A rover carries its battery in a closed box beside its tail. Datum: the box's lower front corner at the tail; x rearward, y outward, z up.

- Contents: a pack of six upright cells, 56.5 x 38 x 67, 0.31 kg, between two foam pads that are 12 thick and want 3 of squeeze each.
- Tail: flat face at y 0, with M4 threads at x 5 and x 89, both z 75. Bolts come from outside.
- Cover: flat plate at z 88, on a foam gasket 1.8 wide and 2 thick. M3 screws at (103, 44), (118, 16), (6, 12), (6, 45).
- Power button, 16, in the outer side at x 78, z 47. Supply socket, 13, in the tail side at x 105, z 25.5.
- A frame plate ends at x −1, between y 53 and 56; hide its edge above z 60.
- Free room: x −20 to 135, y up to 65, less the rear wheel's motor cap. This is 40 across and reaches in to y 53; at full swing it comes up behind the box, with its axis at x 134.5, z −3.
- Dust and rain must stay out.

Two bolts cross a box that has to stay sealed, and this decides the inside. Each bolt runs in its own cross wall, so its hole never opens into the battery's room. The heads sit in counterbores, 54.5 from the tail.

The box is printed in ASA on its floor, which gives closed walls without a joint. Walls and floor are 3 thick. That leaves 85 of height: 67 for the pack and 9 for each squeezed pad. A cradle 20 high, with 0.3 of play on each side, holds the pack's foot.

The rim widens to 5 for a groove 2.4 wide and 1.4 deep, which squeezes the gasket by 30%. The groove spreads round each cover screw, so those holes are sealed too. The two rear screw posts grow out of the walls on 45° slopes and print without support. A thin cheek reaches forward over the frame plate's edge. The outer rear corner is rounded by 38, which keeps it 4 clear of the motor cap at full swing.

The model, in build123d:

```python
"""Battery box, drawn where it stands in the rover: the brief's datum corner lies at (33, -33, 110); x points rearward, z up, and outward is -y."""

import functools
import math
from build123d import *

CLEAR = {2: 2.4, 2.5: 2.7, 3: 3.4, 4: 4.5, 5: 5.5}
INSERT_L = {2: 4, 2.5: 5, 3: 5, 4: 6}
CELL = 20
TAIL_X = 160
HALF = 91.5
REAR_R = 38
REAR_BELLY = 110
DECK_Z = 198
WALL = 3
RIM_W = 5
PLATE_IN = 86
PLATE_T = 3
PLATE_OUT = PLATE_IN + PLATE_T
GROOVE_W = 2.4
GROOVE_H = 1.4
GASKET_EYE = 5.6  # how much wider the battery's gasket is round a screw
POWER_Z = 135.5
REAR_X, TAIL_HALF, SIDE_GAP = 33, 33, 0.3
SIDE_BOLTS, SIDE_BOLT_Z, SIDE_SEAT, POST = (38, 122), 185, 87.5, 10
CHEEK = ((20, DECK_Z), (REAR_X + 1, 160))
BUTTON_X, BUTTON_Z, BUTTON_D = 111, 157, 16
INLET_X, INLET_D = 138, 13
PACK_X = 74
PACK_Y = -60
CELL_PITCH = 18.5
COVER_SCREWS = ((136, 77), (151, 49))
COVER_FLUSH = ((39, 45), (39, 78))  # countersunk
COVER_WAYS = (-59, 0, 180, 180)  # heading from each of the cover's screws to its wall, in degrees
BASE = (Align.CENTER, Align.CENTER, Align.MIN)
UP = (0, 0, 1)
DOWN = (0, 0, -1)


def polar(r, angle):
    return r * math.cos(math.radians(angle)), r * math.sin(math.radians(angle))


def outline(corners, plane=Plane.XY):
    """A polygon; a corner (x, y, r) is rounded."""
    with BuildSketch(plane) as sketch:
        points = [c[:2] for c in corners]
        area = sum(a[0] * b[1] - a[1] * b[0] for a, b in zip(points, points[1:] + points[:1]))
        Polygon(*(points if area > 0 else points[::-1]), align=None)
        for x, y, r in (c for c in corners if len(c) == 3):
            fillet(sketch.vertices().sort_by_distance((x, y, 0))[0], r)
    return sketch.sketch


def prism(corners, plane, start, end, mode=Mode.ADD):
    """Extrudes a polygon from start to end along the plane's normal."""
    extrude(outline(corners, plane.offset(start)), end - start, dir=plane.z_dir, mode=mode)


def boss(at, way, d, length, mode=Mode.ADD):
    with Locations(Plane(origin=at, z_dir=way)):
        Cylinder(d / 2, length, align=BASE, mode=mode)


def hole(at, way, d, depth):
    boss(at, way, d, depth, Mode.SUBTRACT)


def insert_hole(at, way, thread):
    hole(at, way, thread + 1, INSERT_L[thread] + 1)


def corbel(at, heading, reach):
    """A screw post under the point at, carried by the wall that lies reach away; its underside slopes for printing."""
    across_wall = Plane(origin=at, x_dir=(*polar(1, heading), 0), z_dir=(*polar(1, heading - 90), 0))
    prism([(-POST / 2, 0), (reach, 0), (reach, -POST - reach - POST / 2), (-POST / 2, -POST)], across_wall, -POST / 2, POST / 2)


SIDE_VIEW = Plane.XZ  # x, z; its normal is -y
END_VIEW = Plane.YZ  # y, z; its normal is +x


def band(plan, width):
    """A strip that follows the middle of a box's rim."""
    with BuildSketch() as strip:
        add(plan(RIM_W / 2 - width / 2))
        add(plan(RIM_W / 2 + width / 2), mode=Mode.SUBTRACT)
    return strip.sketch


def side_plan(inset, side=-1, front=REAR_X, inner=TAIL_HALF):
    """A rear side box seen from above."""
    x0, x1, y0, y1 = front + inset, TAIL_X - inset, side * (inner + inset), side * (HALF - inset)
    r = max(3 - inset, 1)
    return outline([(x0, y0, r), (x1, y0, r), (x1, y1, REAR_R - inset), (x0, y1, r)])


def battery_band(width):
    """The strip on the battery box's rim, with an eye round each of the cover's screws."""
    with BuildSketch() as strip:
        for (x, y), heading in zip(COVER_SCREWS + COVER_FLUSH, COVER_WAYS):
            with Locations(Location((x, -y), heading) * Pos(POST / 2)):
                SlotCenterToCenter(POST, GASKET_EYE + width)
        add(side_plan(RIM_W / 2), mode=Mode.INTERSECT)
        add(band(side_plan, width))
    return strip.sketch


@functools.cache
def side_box():
    """The box's shell: two cross walls carry its bolts and keep their holes out of its room, a cheek covers the frame plate's edge."""
    inner, floor, lip = TAIL_HALF, REAR_BELLY + WALL, DECK_Z - 8
    at = lambda inset, z: Plane.XY.offset(z) * side_plan(inset)
    with BuildPart() as box:
        extrude(at(0, REAR_BELLY), DECK_Z - REAR_BELLY, dir=UP)
        chamfer(box.faces().sort_by(Axis.Z)[0].edges(), 1.5)
        extrude(at(WALL, floor), lip - floor, dir=UP, mode=Mode.SUBTRACT)
        loft([at(WALL, lip), at(RIM_W, lip + WALL)], ruled=True, mode=Mode.SUBTRACT)
        extrude(at(RIM_W, lip + WALL), DECK_Z - lip, dir=UP, mode=Mode.SUBTRACT)
        outer, top, arch, foot = 1 - HALF, SIDE_BOLT_Z + 7, SIDE_BOLT_Z - 7, BUTTON_Z + 9
        front, rear = SIDE_BOLTS
        prism([(REAR_X + 1, DECK_Z), (front + 6, DECK_Z), (front + 6, arch), (REAR_X + 1, arch - 11)], SIDE_VIEW, inner + 1, HALF - 1)
        prism([(outer, top), (-inner - 1, top), (-inner - 1, floor), (-inner - 10, floor), (-inner - 10, arch - 34),
               (outer + arch - foot, arch), (outer, foot)], END_VIEW, rear - POST / 2, rear + POST / 2)
        prism([(outer, top), (outer + 8, top), (outer + 8, foot + 8), (outer, foot)], END_VIEW, rear - 7, rear + 7)
        prism([CHEEK[0], CHEEK[1], (front, CHEEK[1][1]), (front, DECK_Z)], SIDE_VIEW, PLATE_OUT + SIDE_GAP, HALF)
        for (x, y), heading, reach in zip(COVER_SCREWS, COVER_WAYS, (9, 7.5)):
            corbel((x, -y, DECK_Z), heading, reach)
        for x, y in COVER_SCREWS + COVER_FLUSH:
            for depth in (0, GROOVE_H):
                insert_hole((x, -y, DECK_Z - depth), DOWN, 3)
        for x in SIDE_BOLTS:
            hole((x, -inner, SIDE_BOLT_Z), (0, -1, 0), CLEAR[4], HALF)
            hole((x, -SIDE_SEAT, SIDE_BOLT_Z), (0, -1, 0), 8, HALF)
    return box.part


PACK_L, PACK_W = 3 * CELL_PITCH + 1, 2 * CELL_PITCH + 1

with BuildPart() as box:
    add(side_box())
    with BuildSketch(Plane.XY.offset(REAR_BELLY + WALL)):  # the pack's cradle
        with Locations((PACK_X, PACK_Y)):
            Rectangle(PACK_L + 4.6, PACK_W + 4.6)
            Rectangle(PACK_L + 0.6, PACK_W + 0.6, mode=Mode.SUBTRACT)
    extrude(amount=CELL)
    extrude(Plane.XY.offset(DECK_Z) * battery_band(GROOVE_W), GROOVE_H, dir=DOWN, mode=Mode.SUBTRACT)
    hole((BUTTON_X, -HALF, BUTTON_Z), (0, 1, 0), BUTTON_D + 0.2, WALL)
    hole((INLET_X, -TAIL_HALF, POWER_Z), (0, -1, 0), INLET_D + 0.3, WALL)

result = box.part
```
